Sealing film arrives on a liner and must part from it without help. Design the edge that peels it. That edge is the datum: u runs level, away from the sealing roller, and z up.

- The web is 78 mm wide, centred 50 mm in front of the head's rear wall, and shifts 3 mm each way.
- It comes down the outer side of a 16 mm idler at u = 10.5, z = 71, past a fixed plate whose corner is at u = 2, z = 10.
- The film must run straight on into a slit 5.3 mm below the edge, between u = -5 and -1.
- The liner turns back under the part and rises at u = 20 or more to a spool.
- Users slide the web on from the front, so only the rear wall can hold the part. The head's front face is 108 mm from that wall.

Each strand of liner can pull up with 19 N. The part is wiped with ethanol. Quantity: 80 a year.

Film is stiffer than its liner, so a sharp enough turn separates them. The bar's edge is a land only 0.3 mm high, and the liner turns about 105 degrees round it. A feather edge would nick easily, so I keep that land.

The face above the edge leans 30 degrees from vertical. The web comes down at only about 15, so it clears that face and meets the edge. Film that runs straight on is 5.3 x tan 15 = 1.4 mm towards the roller at the slit: inside it, but 0.4 mm from its side, which needs a test. The lower corner at u = 20 has a 3 mm radius, where the liner turns upward.

The bar is milled from 303 stainless, which stands ethanol uncoated, so no coating can wear off at the edge. Two M4 threads in its end take screws through the rear wall. The front end stays free for threading and finishes flush with the head's face.

The section is 20 x 10 mm. Two strands pull 2 x 19 = 38 N at 50 mm from the wall; with I about 1400 mm⁴ the free end moves less than 0.02 mm.

The part in build123d (millimetres):

```python
"""Peel bar."""

from math import radians, tan
from build123d import *

UP = (0, 0, 1)
FRONT = (0, 1, 0)
REAR = (0, -1, 0)
RIGHT = (1, 0, 0)
LEFT = (-1, 0, 0)
BELOW = (Align.CENTER, Align.CENTER, Align.MAX)
CUT = Mode.SUBTRACT


def grid(us, vs):
    return [(u, v) for u in us for v in vs]


def pair(half, middle=0):
    return middle - half, middle + half


PITCH = {2.5: 0.45, 3: 0.5, 3.5: 0.6, 4: 0.7, 5: 0.8, 6: 1, 8: 1.25, 10: 1.5, 16: 1.5, 20: 1.5}
HEAD_Y = 50
FACE_T = 8
TAPE_X, PEEL, PEEL_Z, PEEL_LEAN, PEEL_LAND, PEEL_R = 53, (20, 10), 208.5, 30, 0.3, 3  # the peel bar aims the film under the roller
PEEL_HOLES = grid(pair(4, TAPE_X + 12), [PEEL_Z + PEEL[1] / 2])


def at(point, way=UP, x=None):
    """A place whose z points along way."""
    return Plane(point, x_dir=x or (FRONT if way in (LEFT, RIGHT) else RIGHT), z_dir=way).location


def on_y(y, points, about=(0, 0)):
    return [(x + about[0], y, z + about[1]) for x, z in points]


def drill(points, way, d, depth, sink=0):
    """Holes into a face that looks along way."""
    with Locations(*[at(p, way) for p in points]):
        Cylinder(d / 2, depth, align=BELOW, mode=CUT)
        if sink:
            Cone(d / 2, sink / 2, (sink - d) / 2, align=BELOW, mode=CUT)


def tap(points, way, m, depth):
    """Blind threads, drilled three pitches deeper."""
    drill(points, way, m, depth)
    drill(points, way, m - PITCH[m], depth + 3 * PITCH[m])


wide, high = PEEL
with BuildPart() as bar:
    with BuildSketch(Plane.XZ.offset(HEAD_Y)) as section:
        Polygon((0, 0), (wide, 0), (wide, high), ((high - PEEL_LAND) * tan(radians(PEEL_LEAN)), high), (0, PEEL_LAND), align=None)
        fillet(section.vertices().sort_by_distance((wide, 0))[0], PEEL_R)
    extrude(amount=-2 * HEAD_Y - FACE_T)
    tap(on_y(-HEAD_Y, PEEL_HOLES, (-TAPE_X, -PEEL_Z)), REAR, 4, 9.5)

result = bar.part
```
